- Takes the elbow motor's belt on a desktop robot arm and passes the turning through the hollow shoulder to a pulley inside the arm.
- Datum: shoulder axis and the belt's mid-plane, with + toward the case wall.
- Belt: GT2, 6 mm wide, from a 16-tooth pulley; the reduction is 4:1.
- Case: a fixed Ø15 spigot carries a 15 × 24 × 5 bearing from −0.5 to +4.5. The wall is at +5 and the free radius is 22.3 mm.
- Shoulder: a turning bore Ø15 from −5 to −30.
- Arm pulley: a hexagonal socket with its mouth at −31, 11.75 mm across flats there, 8 deep, narrowing 7° a side. An M5 bolt along the axis pulls the two together with 270 N; its Ø10 washer lies inside the spigot, at −1.
- Torque: 0.31 N m held, 1.6 N m if the motor stalls. No play allowed.
- Make 20 a year.

A 4:1 ratio from 16 teeth fixes 64 teeth. The wheel, its sleeve and the drive hexagon are one solid PETG print, so no joint between them can work loose. The axis stands upright and the layers are 0.1 mm, for the teeth.

The toothed face is 7 mm wide for the 6 mm belt. The bearing sits inside it, almost in the belt's plane, so the belt's pull hardly tips the wheel. The sleeve is Ø14 and clears the turning bore by 0.5 mm all round.

The hexagon tapers with its socket and starts 1 mm before the socket's mouth. The bolt therefore draws it tight before any faces meet. At the socket's mouth, with the 5.3 mm bolt hole, a stall gives about 5 MPa in shear, which the layers can take.

The bearing's pocket is drawn 0.5 mm deeper, because its supported floor prints proud and the taper adds to it: 0.1 mm across the flats shifts the wheel 0.4 mm along the axis. A small raised seat carries the washer.

The model, in CadQuery:

```python
"""Relay wheel. The shoulder axis is y, and the belt's mid-plane, the brief's zero, lies at y = 41. +y is the far side, toward the case wall."""

import math
import cadquery as cq

FIT = 0.1  # the bearing's pocket, on the diameter: it prints that much small
WHEEL_SAG = 0.5
LEAD = 0.4  # lead-in chamfers
M5_CLEAR = 5.3
M5_WASHER = (5.3, 10, 1)
TAPER, TAPER_ROOM = 7, 1  # the drive hexagons: degrees a side, and room to draw in
B6802 = (15, 24, 5)
LIP = {B6802: 21.8}  # shoulder bores that touch the outer ring only
PITCH = 2
BELT_LAND = 0.25
GROOVE_R, GROOVE_SINK = 0.65, 0.12
WHEEL_TEETH = 64
RELAY_BELT_Y = 41
FACE_W = 7
SLEEVE_D = 14
SLEEVE_HEX = 12
SLEEVE_END = 3
RELAY_HUB_Y = 10
WHEEL_BEARING_Y = 40.5
WHEEL_SEAT_Y = 40


def side(y):
    """The sketch plane across the joint axes at y; it faces the near side."""
    return cq.Workplane("XZ", origin=(0, y, 0))


def tapered_hexagon(y, flats, length):
    """A drive hexagon, so wide at y. A bolt draws it and its socket together until no play is left."""
    return side(y).polygon(6, flats / math.cos(math.pi / 6)).extrude(length, taper=TAPER)


def pitch_r(teeth):
    return teeth * PITCH / (2 * math.pi)


def toothed(teeth):
    """The outline of a GT2 pulley, with a groove on x."""
    r = pitch_r(teeth) - BELT_LAND
    return (
        cq.Sketch()
        .circle(r)
        .parray(r - GROOVE_SINK, 0, 360, teeth)
        .circle(GROOVE_R, mode="s")
        .reset()
    )


inner, outer, root = RELAY_BELT_Y - FACE_W / 2, RELAY_BELT_Y + FACE_W / 2, RELAY_HUB_Y + TAPER_ROOM
bearing_r, lip_r = (B6802[1] + FIT) / 2, LIP[B6802] / 2
washer_r, bolt_r = M5_WASHER[1] / 2, M5_CLEAR / 2
bearing_floor, lip_floor = WHEEL_BEARING_Y - WHEEL_SAG, WHEEL_SEAT_Y - WHEEL_SAG

# the bolt's bore, the washer's seat and the bearing's pocket, from the near end to the far one
hollow = (
    cq.Workplane("XY")
    .polyline(
        [
            (0, SLEEVE_END),
            (bolt_r, SLEEVE_END),
            (bolt_r, WHEEL_SEAT_Y - LEAD),
            (bolt_r + LEAD, WHEEL_SEAT_Y),
            (washer_r, WHEEL_SEAT_Y),  # the washer's seat, facing the hollow of the case's spigot
            (washer_r, lip_floor),
            (lip_r, lip_floor),
            (lip_r, bearing_floor),
            (bearing_r, bearing_floor),
            (bearing_r, outer - LEAD),
            (bearing_r + LEAD, outer),
            (0, outer),
        ]
    )
    .close()
    .revolve(360, (0, 0, 0), (0, 1, 0))
)

wheel = (
    side(outer)
    .placeSketch(toothed(WHEEL_TEETH))
    .extrude(FACE_W)
    .union(side(inner).circle(SLEEVE_D / 2).extrude(inner - root))
    .union(tapered_hexagon(root, SLEEVE_HEX, root - SLEEVE_END))
    .cut(hollow)
)

result = wheel
```
